For filling small acid bottles, with mouths of 18 mm, the user pushes a nozzle into the pump's spout by hand and pulls it out again afterwards.

The spout is Ø20 outside, too big for the bottles. Its bore is Ø11.8 at the mouth and narrows by 0.0175 mm per mm for more than 35 mm. The nozzle must wedge there without dripping.

Between uses it stands in a loop on the pump, 10.5 mm high with a hole of about Ø12.4. Three small nubs in the hole reach in to Ø11.9 at the top and Ø11.7 at the bottom, and should grip it lightly. It must not drop through. Wet gloves handle it. Yearly need: 20,000.

Spout and loop both hold the same tail, so its taper has to suit both. It is Ø12 at the shoulder and narrows at 0.5° a side, like the spout's bore. 17 mm down, a small step thins it further, so the last 18 mm enter freely as a guide. The tail slides in about 23 mm before it wedges, and some 28 mm of nozzle stays outside to reach into the bottle.

In the loop each nub bites 0.05 mm into the tail, a light grip. The shoulder, Ø13, and the feet of the ribs stop it from dropping through.

Six rounded ribs on the nose serve wet gloves. Over them it measures Ø15.6, which still enters an 18 mm mouth and leaves air a way out.

One core forms the passage, from Ø8.5 at the nose to 6.7 at the tail. PP resists the acid, and a straight-pull mould parted at the shoulder needs no slides.

The model, in CadQuery:

```python
"""Spout reducer."""

from math import radians, tan
import cadquery as cq

REDUCER_D, REDUCER_TAIL, REDUCER_STEP, REDUCER_NOSE_D, REDUCER_NOSE, REDUCER_RIBS = 12, 35, 17, 12.6, 16.5, 6


def outline(*corners):
    """A closed sketch through corners (u, v) or (u, v, radius)."""
    points = [c[:2] for c in corners]
    sketch = cq.Sketch().polygon(points + points[:1])
    for u, v, radius in (c for c in corners if len(c) == 3):
        sketch = sketch.reset().vertices(cq.selectors.NearestToPointSelector((u, v, 0))).fillet(radius)
    return sketch.reset()


def turned(*corners):
    """The outline in the XZ plane, revolved about Z."""
    return cq.Workplane("XZ").placeSketch(outline(*corners)).revolve(360, (0, 0, 0), (0, 1, 0))


def cored(d, start, end, draft):
    """The core of a hole, d across at height start, that narrows down toward end."""
    end_radius = d / 2 - (start - end) * tan(radians(draft))
    return turned((0, end), (end_radius, end), (d / 2, start), (0, start))


def grip_rib(d, length):
    return turned((0, 0), (d / 2, 0), (d / 2 - 0.15, length, 0.9), (0, length))


tail, nose = REDUCER_D / 2, REDUCER_NOSE_D / 2
body = turned((0, -REDUCER_TAIL), (tail - 0.45, -REDUCER_TAIL, 0.4), (tail - 0.25, -REDUCER_STEP), (tail - 0.15, -REDUCER_STEP), (tail, 0),
              (nose + 0.2, 0), (nose - 0.1, REDUCER_NOSE, 1.4), (0, REDUCER_NOSE))

rib = grip_rib(2.4, 11.5).val()
ribs = (
    cq.Workplane("XY")
    .polarArray(nose + 0.3, 30, 360, REDUCER_RIBS)
    .eachpoint(lambda loc: rib.moved(loc))
)

result = body.union(ribs).cut(cored(8.5, REDUCER_NOSE, -REDUCER_TAIL, 1))
```
